Design the rear end of a servo motor: it carries the rear bearing and houses the encoder. Zero is the joint with the housing, plus is rearward. In (x, y), seen from the rear, x is to the right and y is up.
- Outside: the section of housing and cover, 140 high and 142 across its crowned sides, with the corners relieved at 9.5 radius about (±58, ±58) for the motor's mounting screws. Low on each side it swells to a flat, 69 from the axis at the cover joint, which the cover carries on; one takes the rating label.
- Housing: 130 H7 bore, 9 deep, to be sealed with a 2 mm O-ring; four M4 threads at (±58, ±42); a 3 mm dowel at (-48.5, -48.5), which stands out 5 mm and only sets the angle.
- Bearing 52 x 15, from -17 to -2, free to slide, with a wave washer in the 2 mm behind it. Its outer ring must not creep when warm.
- The shaft's 20 mm tail ends at +6.
- Encoder: 36 across, from 11.3 to 42.3, held by two M3 screws 24 either side of the axis.
- Signal connector: 26 square, four M2.5 on a 20 square, at +18 and 23 left of centre seen from the rear, 69.3 above the axis, 18 mm lead way.
- Cover joint at +41, four M4 at (±42, ±58).
- 650 N radial, 150 N axial, about 100 °C; 6,000 a year.

A chamber, a hub and many screw points in one thin-walled piece suit pressure die casting in A380, with 0.5 mm left on the machined faces. The outside has its full size at the cover; 0.8° of draft sets it in by 0.6 mm at the housing, so a small step shows there. The walls are 4.5 mm. The top is 7.5 mm, because the connector's blind M2.5 holes go nearly 6 mm down and must not break into the sealed chamber.

The bearing hub reaches forward inside the housing and has a 5 mm wall. Eight ribs stiffen the web around it. The seat is 52.02 mm, so the bearing slides, and a groove halfway along it takes a 1.5 mm O-ring that grips the outer ring.

The four housing screws stand in wells 10 mm below the cover joint, so their heads clear the cover and a 40 mm screw is long enough. Two small bosses bring the encoder's screw faces to +11. The dowel sits in a radial slot, so the turned spigot alone centres the piece.

The model, in CadQuery:

```python
"""Rear shield."""

from math import atan2, copysign, cos, pi, radians, remainder, sin, tan
import cadquery as cq

FRAME = 140
HALF = FRAME / 2
TOP_HALF_W = 37
BEVEL_Y = 63.5
RELIEF_AT, RELIEF_R = 58, 9.5
LEDGE = RELIEF_AT - RELIEF_R
CROWN_R, CROWN_ANGLE = 71, 8
SHOULDER_X, SHOULDER_Y = 62.5, 45
EDGE_R = 1.5
PAD_X, PAD_TOP, PAD_BOTTOM, PAD_RAMP = 69, -10, -48, 20
SHIELD_AT = 174
COVER_AT = 215
STOCK = 0.5  # on the machined faces of pressure die castings
LEAD_IN = 0.5
DRAFT_IN = 2
DRAFT_PIN = 1.5
TIE_NEAR, TIE_FAR = 42, 58
WEB_T, RIB_T, RIB_COUNT = 5, 3.5, 8
SPIGOT_D = 130
SPIGOT_L = 8
SPIGOT_PLAY = 0.05
GROOVE_W = 2.6
GROOVE_DEPTH = 1.55
GROOVE_FROM = 2.5
DOWEL_D = 3
DOWEL_XY = (-48.5, -48.5)
DOWEL_DEPTH = 5
DOWEL_SLOT_L, DOWEL_SLOT_W = 3.6, 3.1  # radial: the spigot centres, and the dowel only clocks
SHIELD_L = COVER_AT - SHIELD_AT
SHIELD_DRAFT = 0.8
SHIELD_WALL, SHIELD_TOP_WALL, LOBE_R = 4.5, 7.5, 7
REAR_HUB_R, REAR_HOLE_R, REAR_WALL_R, REAR_RIB_H = 31, 16, 60.5, 6
WELL_D, WELL_FLOOR, LIGHTENER_D, LIGHTENER_DEPTH = 8.2, 31, 8, 26.5
BOSS_TOP, ENCODER_BOSS_R = 11, 3.5
CREEP_GROOVE_W = 2.1
CREEP_GROOVE_DEPTH = 1.25
M4_CLEAR_D, CORED_LEAD_D = 4.5, 3.1
REAR_BEARING, WAVE_GAP = (25, 52, 15), 2
REAR_BEARING_AT = SHIELD_AT - WAVE_GAP - REAR_BEARING[2]
SEAT_PLAY = 0.02
ENCODER_EAR_R = 24
FEEDBACK_AT = 192
CONNECTOR_Y = 23
BASE_HOLES = 20
SEAT_Y = 69.3
SEAT_W = 27
SEAT_R = 3.5
LEAD_WAY_D = 18  # it passes the plugs of a finished harness
BUSH_L = 15
BUSH_SEAT_D = 20
BUSH_SEAT_DEPTH = 1.2
COVER_TAP = (4, 0.7, 3.3, 10.5, 12.3)
EAR_TAP = (3, 0.5, 2.5, 7, 8.5)
BASE_TAP = (2.5, 0.45, 2.05, 4.7, 5.4)
SIGNS = [(1, 1), (-1, 1), (-1, -1), (1, -1)]
UPPER_TIES = [(a * TIE_NEAR, b * TIE_FAR) for a, b in SIGNS]
SIDE_TIES = [(a * TIE_FAR, b * TIE_NEAR) for a, b in SIGNS]
BASE_SCREWS = [(a * BASE_HOLES / 2, b * BASE_HOLES / 2) for a, b in SIGNS]
EARS = [(ENCODER_EAR_R, 0), (-ENCODER_EAR_R, 0)]


def slope(depth, angle):
    return depth * tan(radians(angle))


def corner(before, at, after, inset):
    """The corner itself, or the start, middle and end of its arc, moved inward on a counterclockwise outline."""
    u, v, *r = at
    if not r:
        return [(u, v)]
    a = atan2(v - before[1], u - before[0])
    turn = remainder(atan2(after[1] - v, after[0] - u) - a, 2 * pi)
    r = copysign(r[0], turn)
    t = r * tan(turn / 2)
    cu, cv = u - t * cos(a) - r * sin(a), v - t * sin(a) + r * cos(a)
    return [(cu + (r - inset) * sin(b), cv - (r - inset) * cos(b)) for b in (a, a + turn / 2, a + turn)]


def outline(points, plane="XZ", z=0, inset=0):
    """A closed wire through (u, v) or (u, v, corner radius); on "XZ" it is a half section, radius against z."""
    wire = cq.Workplane(plane, origin=(0, 0, z))
    for i, at in enumerate(points):
        start, *arc = corner(points[i - 1], at, points[(i + 1) % len(points)], inset)
        wire = wire.lineTo(*start) if i else wire.moveTo(*start)
        if arc:
            wire = wire.threePointArc(*arc)
    return wire.close()


def turned(points):
    """A half section, turned about the z axis."""
    return outline(points).revolve(360, (0, 0), (0, 1))


def placed(tool, points, z=0):
    """A copy of the tool at each point."""
    return cq.Workplane("XY", origin=(0, 0, z)).pushPoints(points).eachpoint(lambda place: tool.val().moved(place))


def tapped_hole(tap):
    """The room of a tapped hole that goes down from the origin."""
    d, _, core, thread, depth = tap
    return turned([(0, 0), (d / 2, 0), (d / 2, -thread), (core / 2, -thread), (core / 2, -depth), (0, -depth - slope(core / 2, 20))])


def cone(d, z0, z1, angle=DRAFT_PIN):
    """A boss or cored hole, d across at z0, that narrows toward z1."""
    return turned([(0, z0), (d / 2, z0), (d / 2 - slope(abs(z1 - z0), angle), z1), (0, z1)])


def flank_x(y):
    """Half the body's width at height y, on the flat beside the crown."""
    return (CROWN_R - abs(y) * sin(radians(CROWN_ANGLE))) / cos(radians(CROWN_ANGLE))


def four_quarters(quarter, crown):
    """The corners of a section, from the one on +x and those that follow it up to the top."""
    half = [(x, -y, r) for x, y, r in quarter[::-1]] + [crown] + quarter
    return half + [(-x, -y, r) for x, y, r in half]


def body_corners():
    """The section that housing, shield and cover share: flat top and bottom, crowned sides, relieved corners."""
    quarter = [
        (flank_x(SHOULDER_Y), SHOULDER_Y, EDGE_R), (SHOULDER_X, LEDGE, EDGE_R), (LEDGE, LEDGE, RELIEF_R),
        (LEDGE, BEVEL_Y, EDGE_R), (TOP_HALF_W, HALF, EDGE_R)]
    return four_quarters(quarter, (flank_x(0), 0, CROWN_R))


def chamber_corners():
    """The encoder chamber: it follows the body's section and leaves a lobe round each screw; the top wall carries the connector."""
    lobe, inner = TIE_NEAR - LOBE_R, TIE_FAR - LOBE_R
    quarter = [(flank_x(lobe) - SHIELD_WALL, lobe, 3), (inner, lobe, 5), (inner, TIE_NEAR + 1, 2), (TIE_NEAR + 1, inner, 2), (lobe, inner, 5), (lobe, HALF - SHIELD_WALL, 3)]
    section = four_quarters(quarter, (flank_x(0) - SHIELD_WALL, 0, CROWN_R - SHIELD_WALL))
    return [(x, min(y, HALF - SHIELD_TOP_WALL), r) for x, y, r in section]


def drafted(corners, z0, z1, angle):
    """A section with rounded corners, drawn from z0 to z1 and narrowing on the way."""
    wide = outline(corners, "XY", z0).val()
    narrow = outline(corners, "XY", z1, slope(abs(z1 - z0), angle)).val()
    return cq.Workplane(obj=cq.Solid.makeLoft([wide, narrow], True))


def side_pad(rows):
    """The flat low on each side, lofted through rows of z, half width and lower edge."""
    inner = flank_x(PAD_BOTTOM) - 8
    sections = [outline([(inner, low), (x, low, EDGE_R), (x, PAD_TOP), (inner, PAD_TOP)], "XY", z).val() for z, x, low in rows]
    return cq.Workplane(obj=cq.Solid.makeLoft(sections, True)).mirror("YZ", union=True)


def ribs(r0, r1, z0, z1, angle):
    """Drafted radial ribs that rise from z0 to z1."""
    width = RIB_T + 2 * slope(abs(z1 - z0), angle)
    return (
        cq.Workplane("XY", origin=(0, 0, z0))
        .polarArray((r0 + r1) / 2, 0, 360, RIB_COUNT)
        .rect(r1 - r0, width)
        .extrude(z1 - z0, taper=angle)
    )


def groove(floor_r, z0, z1, mouth_r):
    """The room of a turned groove."""
    return turned([(floor_r, z0), (mouth_r, z0), (mouth_r, z1), (floor_r, z1)])


BEYOND = FRAME  # a radius outside every piece
REAR_SEAT_R = (REAR_BEARING[1] + SEAT_PLAY) / 2
REAR_HUB_END = REAR_BEARING_AT - SHIELD_AT
REAR_SEAT_PATH = [(REAR_SEAT_R + LEAD_IN, REAR_HUB_END), (REAR_SEAT_R, REAR_HUB_END + LEAD_IN), (REAR_SEAT_R, 0)]
CREEP_AT = REAR_HUB_END + REAR_BEARING[2] / 2
CREEP_GROOVE = (REAR_BEARING[1] / 2 + CREEP_GROOVE_DEPTH, CREEP_AT - CREEP_GROOVE_W / 2, CREEP_AT + CREEP_GROOVE_W / 2)
SPIGOT_R = (SPIGOT_D - SPIGOT_PLAY) / 2
SPIGOT_PATH = [(SPIGOT_R - LEAD_IN, -SPIGOT_L), (SPIGOT_R, LEAD_IN - SPIGOT_L), (SPIGOT_R, 0)]
SPIGOT_GROOVE = (SPIGOT_D / 2 - GROOVE_DEPTH, -GROOVE_FROM - GROOVE_W, -GROOVE_FROM)


def dowel_hole():
    """A reamed hole that goes down from the origin."""
    depth = DOWEL_DEPTH + 0.5
    return turned([(0, 0), (DOWEL_D / 2, 0), (DOWEL_D / 2, -depth), (DOWEL_D / 2 - 0.1, -depth), (DOWEL_D / 2 - 0.1, -depth - 0.6), (0, -depth - 0.6 - slope(DOWEL_D / 2 - 0.1, 20))])


def dowel_slot(radial):
    """A slot that goes down from the origin and lies along that direction, milled from the dowel's drilled hole."""
    slot = (
        cq.Workplane(cq.Plane((0, 0, 0), (*radial, 0), (0, 0, 1)))
        .slot2D(DOWEL_SLOT_L, DOWEL_SLOT_W)
        .extrude(-DOWEL_DEPTH - 0.5)
    )
    return dowel_hole().union(slot)


def connector_plane(x, y, z):
    """The face on which the connector stands, in the shield's coordinates."""
    return cq.Plane((x, y, z), (0, 0, 1), (0, 1, 0))


def connector_seat(seat):
    """The room that is cut for a connector: its bare seat, lead way and screws."""
    room = (
        cq.Workplane("XY").rect(SEAT_W, SEAT_W).extrude(2).edges("|Z").fillet(SEAT_R)
        .union(cq.Workplane("XY").circle(BUSH_SEAT_D / 2).extrude(-BUSH_SEAT_DEPTH))
        .union(cq.Workplane("XY").circle(LEAD_WAY_D / 2).extrude(-BUSH_L))
        .union(placed(tapped_hole(BASE_TAP), BASE_SCREWS))
    )
    return cq.Workplane(obj=room.val().moved(cq.Location(seat)))


def shield_casting():
    """The rear shield as it leaves the die, which parts at the gasket face."""
    top, tip, hub_tip = SHIELD_L + STOCK, -SPIGOT_L - STOCK, REAR_HUB_END - STOCK
    casting = drafted(body_corners(), top, -STOCK, SHIELD_DRAFT)
    casting = casting.union(side_pad([(0, flank_x(SHOULDER_Y) - 2, 1 - SHOULDER_Y), (PAD_RAMP, PAD_X - slope(top - PAD_RAMP, SHIELD_DRAFT), PAD_BOTTOM + 0.5), (top, PAD_X, PAD_BOTTOM)]))
    # encoder chamber
    casting = casting.cut(drafted(chamber_corners(), top, WEB_T, DRAFT_PIN))
    floor = cq.selectors.BoxSelector((-HALF, -HALF, WEB_T - 0.1), (HALF, HALF, WEB_T + 0.1), boundingbox=True)
    casting = casting.edges(floor).fillet(1.5)
    # spigot, bearing hub and ribs
    casting = casting.union(turned([(SPIGOT_D / 2 + 1.5 * STOCK, 0), (SPIGOT_D / 2 + STOCK, tip), (REAR_WALL_R + 0.5, tip), (REAR_WALL_R, -STOCK, 1), (REAR_WALL_R - 2, -STOCK), (REAR_WALL_R - 2, 0)]))
    casting = casting.union(turned([(0, 0), (0, hub_tip), (REAR_HUB_R, hub_tip), (REAR_HUB_R + 0.6, -STOCK, 1), (REAR_HUB_R + 2.6, -STOCK), (REAR_HUB_R + 2.6, 0)]))
    casting = casting.union(ribs(REAR_HUB_R - 2, REAR_WALL_R + 2, 0, -REAR_RIB_H, DRAFT_IN))
    # bosses for the encoder's spring plate and the dowel
    casting = casting.union(placed(cone(2 * ENCODER_BOSS_R + 1, WEB_T - 1, BOSS_TOP + STOCK, 4), EARS))
    casting = casting.union(placed(cone(6.5, WEB_T - 1, WEB_T + 2.5, 4), [DOWEL_XY]))
    # cored seat, screw wells and lightening holes
    seat = REAR_SEAT_R - STOCK
    casting = casting.cut(turned([(0, hub_tip - 1), (seat, hub_tip - 1), (seat - 0.7, -STOCK, 1), (REAR_HOLE_R, -STOCK), (REAR_HOLE_R + 0.5, WEB_T + 1), (0, WEB_T + 1)]))
    casting = casting.cut(placed(cone(WELL_D, top, WELL_FLOOR, DRAFT_IN), SIDE_TIES))
    casting = casting.cut(placed(cone(LIGHTENER_D, -STOCK, LIGHTENER_DEPTH, DRAFT_IN), UPPER_TIES + SIDE_TIES))
    return casting.cut(placed(cone(CORED_LEAD_D, top, top - 12, DRAFT_IN), UPPER_TIES))


def make_rear_shield():
    far = REAR_HUB_END - 2
    shield = shield_casting()
    # joint face, spigot with its groove, hub face and bearing seat with its groove
    shield = shield.cut(turned([(REAR_WALL_R - 2, -SPIGOT_L), *SPIGOT_PATH, (BEYOND, 0), (BEYOND, far), (REAR_WALL_R - 2, far)]))
    shield = shield.cut(groove(*SPIGOT_GROOVE, BEYOND))
    shield = shield.cut(turned([(0, far), (REAR_HUB_R + 2, far), (REAR_HUB_R + 2, REAR_HUB_END), *REAR_SEAT_PATH, (0, 0)]))
    shield = shield.cut(groove(*CREEP_GROOVE, REAR_HOLE_R))
    # gasket face and boss faces
    shield = shield.cut(cq.Workplane("XY", origin=(0, 0, SHIELD_L)).circle(BEYOND).extrude(1))
    shield = shield.cut(cq.Workplane("XY", origin=(0, 0, BOSS_TOP)).pushPoints(EARS).circle(ENCODER_BOSS_R + 1).extrude(1))
    for places, z, tap in ((UPPER_TIES, SHIELD_L, COVER_TAP), (EARS, BOSS_TOP, EAR_TAP)):
        shield = shield.cut(placed(tapped_hole(tap), places, z))
    shield = shield.cut(cq.Workplane("XY", origin=(0, 0, WELL_FLOOR)).pushPoints(SIDE_TIES).circle(M4_CLEAR_D / 2).extrude(-WELL_FLOOR))
    slot = dowel_slot((DOWEL_XY[0], -DOWEL_XY[1]))
    shield = shield.cut(slot.rotate((0, 0, 0), (1, 0, 0), 180).translate((*DOWEL_XY, 0)))
    return shield.cut(connector_seat(connector_plane(-CONNECTOR_Y, SEAT_Y, FEEDBACK_AT - SHIELD_AT)))


result = make_rear_shield()
```
